The shaft of an outrunner carries rotor and propeller. Heights are from the arm's top face, on the shaft axis.

Two bearings of 6 mm bore sit at 1.7 to 5.7 and 9.4 to 13.4 mm; you must slide through both from above. Their inner rings are 7.8 mm across, and nothing that turns may touch the outer rings, 8.2 mm inside. The rotor bell has a 6.00 mm bore; its hub stands at 14.4 mm and its top at 21 mm. On that top sits a propeller, 8.6 mm high with a 5.05 mm bore, held by an M5 nut 7 mm high. Below, an M3 x 5 screw and a 0.46 mm washer hold the shaft down. Between washer and lower bearing goes an O-ring that wants 0.75 mm of height.

Thrust 23.5 N, torque 0.33 N m, up to 28,900 rpm, and crashes on the propeller. 60,000 a year.

A crash bends the thin upper end, and the journals must stay round under the bearings. Hence 420 stainless: turned, hardened, then ground.

From below:

- The end is at 0.95 mm, which leaves the O-ring its 0.75 mm. An M3 thread, 6 mm deep, takes the 4.5 mm of screw that pass the washer.
- The journal is 5.99 mm, so it slides through both bearings.
- A collar, 7.6 mm across and 1 mm thick, rests on the upper inner ring without reaching the outer one. It also sets the bell's height.
- The bell's seat is 6.025 mm, a press fit of 0.025 mm. The propeller nut clamps the bell down on the collar as well.
- Above that the shaft is 5 mm, up to 37 mm. The propeller ends at 29.6 mm and the nut at 36.6 mm. The M5 thread starts at 27 mm, so the nut tightens before its thread runs out.

The part in CadQuery (millimetres):

```python
"""Motor shaft."""

import math
import cadquery as cq

BEARING_BORE = 6
BEARING_W = 4
BEARING_H = (1.7, 9.4)
TUBE_H = BEARING_H[1] + BEARING_W
O_RING_ROOM = 0.75
SHAFT_FROM = BEARING_H[0] - O_RING_ROOM
JOURNAL_D = BEARING_BORE - 0.01  # slides in the bearings
COLLAR_D, COLLAR_T, BELL_BORE_D, BELL_PRESS = 7.6, 1, 6, 0.025
COLLAR_TOP = TUBE_H + COLLAR_T
SHAFT_SEAT_TOP = 20.5
SHAFT_TOP = 37
PROP_THREAD = 5
SHAFT_TAPPED, SHAFT_DRILLED = 6, 9
LEAD_IN = 0.3


def spin(profile):
    """The solid of (radius, z) points turned about z."""
    return cq.Workplane("XZ").polyline(profile).close().revolve(360, (0, 0), (0, 1))


def drill_point(d):
    return d / 2 / math.tan(math.radians(59))


def blind_thread(size, pitch, tapped, drilled):
    """A tapped hole that rises from z = 0, with its tap drill and the drill's point."""
    core = size - pitch
    return spin([(0, 0), (size / 2, 0), (size / 2, tapped), (core / 2, tapped), (core / 2, drilled), (0, drilled + drill_point(core))])


SHAFT_OUTSIDE = [(JOURNAL_D / 2 - LEAD_IN, SHAFT_FROM), (JOURNAL_D / 2, SHAFT_FROM + LEAD_IN), (JOURNAL_D / 2, TUBE_H), (COLLAR_D / 2, TUBE_H), (COLLAR_D / 2, COLLAR_TOP),
                 ((BELL_BORE_D + BELL_PRESS) / 2, COLLAR_TOP), ((BELL_BORE_D + BELL_PRESS) / 2, SHAFT_SEAT_TOP - 0.5), (PROP_THREAD / 2, SHAFT_SEAT_TOP),
                 (PROP_THREAD / 2, SHAFT_TOP - 0.5), (PROP_THREAD / 2 - 0.5, SHAFT_TOP)]

shaft = spin([(0, SHAFT_FROM), *SHAFT_OUTSIDE, (0, SHAFT_TOP)]).cut(
    blind_thread(3, 0.5, SHAFT_TAPPED, SHAFT_DRILLED).translate((0, 0, SHAFT_FROM))
)

result = shaft
```
